A mobile robot carries a spraying unit above a round steel plate. One of these supports stands at each side of the plate; we need 2,000 a year.

Datum: the robot's axis on the plate's upper face, x outward, y fore and aft, z up.

- Plate: M4 tapped holes at x 186, y -95, 0 and 95.
- Spraying unit: two pins in rubber grommets at x 143, y ±135. The grommets fit 14 mm holes in a panel about 2 mm thick, whose upper face is at z 113.2.
- Cover: two M4 screws from outside at y ±140, z 101.2, against a face at x 173.
- A catch tray rests on the same panel, and its sump hangs inside x 117.
- A ring of inner radius 226 is already fitted at z 36 to 39; the support is lowered through it.
- Load: 60 N down at each pin and 20 N on each support from the full tray, doubled on sills. Occasional drips of disinfectant.

The pins stand inboard of the plate's screws and 113 above them, so a Z section joins the two: a foot turned outward, a web, and a shelf turned inward. I laser-cut and bend it from 1.9 mm DC01 steel, which suits the grommets, and zinc plate it against drips.

The shelf is 298 long to take both pins. A web of that length all the way down would reach radius 228 and foul the ring, so it narrows to a 220 foot, whose corners lie at radius 224 and pass through. The shelf ends at x 120, 3 clear of the sump.

At double load, two pins put 240 N × 29 mm = 7 N m on the foot's bend, and the full tray, at worst on the shelf's edge, adds 40 N × 52 mm = 2 N m. Over 220 × 1.9 mm these 9 N m make 68 MPa, low for this steel. The cover's screws get clinch nuts in the web, since 1.9 mm holds fewer than three M4 threads.

The part in CadQuery (millimetres):

```python
"""Sprayer rail. A Z section: its foot on the top plate, its shelf under the sprayer."""

import cadquery as cq

PLATE_T = 4.76
DECK_T = 2.28
BRACKET_T = 1.9
BEND_R = 2
CLEAR = {3: 3.4, 4: 4.5, 5: 5.5, 6: 6.6, 8: 8.4}
CLINCH_HOLE = 5.4
CASTOR_H = 84
PLATE_Z = CASTOR_H
PLATE_TOP = PLATE_Z + PLATE_T
POST_L = 137
DECK_Z = PLATE_TOP + POST_L
DECK_TOP = DECK_Z + DECK_T
SLOT_POST_L = 48
TOP_Z = DECK_TOP + SLOT_POST_L
TOP_TOP = TOP_Z + PLATE_T
RAIL_X, RAIL_L, RAIL_TOP, RAIL_SHELF_X, RAIL_FOOT_X, RAIL_FOOT_L = 173, 298, 394, 120, 195, 220
RAIL_SCREWS = [(186, y) for y in (-95, 0, 95)]
GROMMET_HOLE = 14
SKIRT_SCREW_Y = 140
SKIRT_SCREW_Z = 382
DOWELS = [(x, y) for x in (143, -143) for y in (-135, 135)]
FAR = 600

SKIRT_SCREWS = [(s * SKIRT_SCREW_Y, SKIRT_SCREW_Z - TOP_TOP) for s in (1, -1)]

top, foot, end = RAIL_TOP - TOP_TOP, RAIL_FOOT_L / 2, RAIL_L / 2
outer_r = BEND_R + BRACKET_T
web_x = RAIL_X - BRACKET_T

# The Z section, with its two bends
rail = (
    cq.Workplane("XZ")
    .moveTo(RAIL_FOOT_X, 0)
    .lineTo(web_x + outer_r, 0)
    .tangentArcPoint((-outer_r, outer_r))
    .lineTo(web_x, top - BRACKET_T - BEND_R)
    .tangentArcPoint((-BEND_R, BEND_R))
    .lineTo(RAIL_SHELF_X, top - BRACKET_T)
    .lineTo(RAIL_SHELF_X, top)
    .lineTo(RAIL_X - outer_r, top)
    .tangentArcPoint((outer_r, -outer_r))
    .lineTo(RAIL_X, BRACKET_T + BEND_R)
    .tangentArcPoint((BEND_R, -BEND_R))
    .lineTo(RAIL_FOOT_X, BRACKET_T)
    .close()
    .extrude(end, both=True)
)

# The ends taper from the long shelf to the shorter foot
edge = [(foot, 0), (foot, 20), (end, top - 35), (end, top)]
side = (
    cq.Workplane("YZ")
    .polyline(edge + [(-y, z) for y, z in edge[::-1]])
    .close()
    .extrude(FAR)
    .edges("|X")
    .edges("not(<Z or >Z)")
    .fillet(5)
)
rail = rail.intersect(side)

# Foot screws, grommets in the shelf, clinch nuts in the web
rail = (
    rail
    .cut(cq.Workplane("XY").pushPoints(RAIL_SCREWS).circle(CLEAR[4] / 2).extrude(BRACKET_T))
    .cut(
        cq.Workplane("XY", origin=(0, 0, top - BRACKET_T))
        .pushPoints(DOWELS[:2])
        .circle(GROMMET_HOLE / 2)
        .extrude(BRACKET_T)
    )
    .cut(cq.Workplane("YZ").pushPoints(SKIRT_SCREWS).circle(CLINCH_HOLE / 2).extrude(FAR))
)

result = rail
```
